A robot arm stands on a round drum on the deck of a machine plinth. Two parallel members of the welded base frame carry the drum; this is the front one. Datum: middle of its top face, x along it, y towards the drum's centre.

- It runs between two steel side rails, 127 mm high, whose inner faces are 1,769.6 mm apart. Tops are flush; the joints are welded.
- Four M12 drum bolts come from above at (±129.3, -17.5) and (±165.5, 18.7).
- Deck plates meet along y = 0. Their M6 screws sit at x = -840, -385, -325 and 780, y = ±20.
- At an emergency stop the drum loads it with 2.5 kN vertically near the middle. Sag there: 0.5 mm at most.
- Dry hall. 12 a year.

Sag decides the section. A 76.2 x 127 x 6.35 mm tube in S235, standing on edge, has I = 4.8 million mm⁴ with its rounded corners. With its ends taken as free to turn, 2.5 kN gives 2,500 x 1,769.6³ / (48 x 210,000 x 4.8 million) = 0.29 mm, at about 15 MPa. A 76.2 mm square tube of the same wall would sag about 1.0 mm.

The 76.2 mm width also gives both deck plates a landing and room for a screw row 20 mm each side of their seam.

The wall suits the two threads differently. M6 gets six turns in 6.35 mm, so the eight deck holes are tapped straight into it. M12 would get fewer than four, so those four places are bored 19 mm for welded-in threaded bushes.

The tube is sawn square to 1,769.6 mm and drilled in a jig. All its holes are in the top wall.

The part in CadQuery (millimetres):

```python
"""Front beam. The origin is the middle of the tube, 63.5 mm below the brief's datum; x and y run as in the brief."""

import math
import cadquery as cq

DECK_SEAM_X = -355
GUARD_W = 1940
GLASS, PAD = 8, 1  # pane, the soft pad on each side of it
TUBE_W, TUBE_H, TUBE_WALL, TUBE_R = 76.2, 127, 6.35, 9.5  # base frame
FRAME_X = GUARD_W / 2 - GLASS - PAD
FRAME_BUSH_D = 19
DRUM_PCD = 420
DRUM_BEAM = 148  # the two beams under the drum, from its middle
DECK_SCREW_D = 6
DECK_SCREWS_AT = [(x, y) for x in (-840, DECK_SEAM_X - 30, DECK_SEAM_X + 30, 780) for y in (-20, 20)]
FRAME_BUSHES_AT = [
    (DRUM_PCD / 2 * math.cos(math.radians(a)), DRUM_BEAM + DRUM_PCD / 2 * math.sin(math.radians(a)))
    for a in (218, 232, 308, 322)
]
length = 2 * (FRAME_X - TUBE_W)

bore = (
    cq.Workplane("XY")
    .box(length, TUBE_W - 2 * TUBE_WALL, TUBE_H - 2 * TUBE_WALL)
    .edges("|X")
    .fillet(TUBE_R - TUBE_WALL)
)
tube = cq.Workplane("XY").box(length, TUBE_W, TUBE_H).edges("|X").fillet(TUBE_R).cut(bore)

# Holes through the top wall
top = cq.Workplane("XY", origin=(0, 0, TUBE_H / 2))
tube = tube.copyWorkplane(top).pushPoints(DECK_SCREWS_AT).hole(DECK_SCREW_D, TUBE_WALL)
tube = tube.copyWorkplane(top).pushPoints(FRAME_BUSHES_AT).hole(FRAME_BUSH_D, TUBE_WALL)

result = tube
```
